Inside a toy's gear case a short cross shaft carries two pressed-on plastic gears that lead power off to a drill. Measured from the case's middle plane, its ends turn in blind bores of 2.05 mm that open at −5.55 and +4.55 and bottom at −9.15 and +9.15. A spur gear with a hexagonal bore, 1.64 mm across flats, sits from −5.4 to −3.2. A crown gear, bore 1.66 across flats, sits from −0.3 to +4.4. Each gear's bore is countersunk to 2.3 mm in the face toward the other gear. Each is pushed on by hand from its own end and must stop at its place without measuring. A pinion's end face passes 4.2 mm from the shaft's axis, and between −2.1 and −0.9 the rim of another gear passes 1.76 mm from it. The shaft turns at 45 rpm and carries 10.8 mN m when the drill is blocked. Yearly need: 200,000.

The gears need a hexagon to drive them and a positive stop each. One collar between them does both stops: 2.8 mm across, from −3.2 to −0.3. It stands about 0.4 mm above the hexagon's corners. Outside the gears' 2.3 mm countersinks that leaves a ring 0.25 mm wide, enough for a gear's face to land on. With its radius of 1.4 mm it clears the other gear's rim by 0.36 mm, and the pinion by far more.

The shaft is steel C10C, cold headed from hexagon wire, 1.7 mm across flats. Only the collar is upset: it takes 17.9 / 2.5 = 7.1 mm of wire, about four times the wire's thickness, so two blows. Trimming a hexagon from round wire would leave chips against the collar, where a gear must land. At this volume heading avoids turning each shaft down from thicker bar.

The hexagon is 1.7 mm across flats, so the spur gear grips by 0.06 and the crown gear by 0.04. Its corners run in the round bores. Taken as a 1.7 mm round, it sees 16 × 10.8 / (π × 1.7³) = 11 MPa at stall.

At 18 mm long it leaves 0.15 mm at each blind end. Both ends have 0.3 mm chamfers to find the gears and bores.

The model, in FreeCAD:

```python
"""Crown shaft."""

import math
import FreeCAD as App
import Part
from FreeCAD import Vector

LEAD_IN = 0.3
WHEEL_W = 1.2
WHITE_Z = -4.4
SHAFT_D = 2
SHAFT_L = 18
HEX_AF = 1.7
CROWN_HUB_Z = -0.3
CROWN_COLLAR_D, CROWN_COLLAR_Z = 2.8, (WHITE_Z + WHEEL_W, CROWN_HUB_Z)  # on the crown shaft: both its gears stop on it


def polar(length, angle):
    return Vector(length * math.cos(math.radians(angle)), length * math.sin(math.radians(angle)), 0)


def hexagon(flats):
    return [polar(flats / math.sqrt(3), angle) for angle in range(0, 360, 60)]


def hexagon_shaft(length):
    base = Vector(0, 0, -length / 2)
    shaft = Part.makeCylinder(SHAFT_D / 2, length, base)
    shaft = shaft.makeChamfer(LEAD_IN, [e for e in shaft.Edges if isinstance(e.Curve, Part.Circle)])
    points = [base + p for p in hexagon(HEX_AF)]
    prism = Part.Face(Part.makePolygon(points + points[:1])).extrude(Vector(0, 0, length))
    return shaft.common(prism)


plain = hexagon_shaft(SHAFT_L)
z0, z1 = CROWN_COLLAR_Z
collar = Part.makeCylinder(CROWN_COLLAR_D / 2, z1 - z0, Vector(0, 0, z0))
shaft = plain.fuse(collar).removeSplitter()

result = shaft
Part.show(result)
```
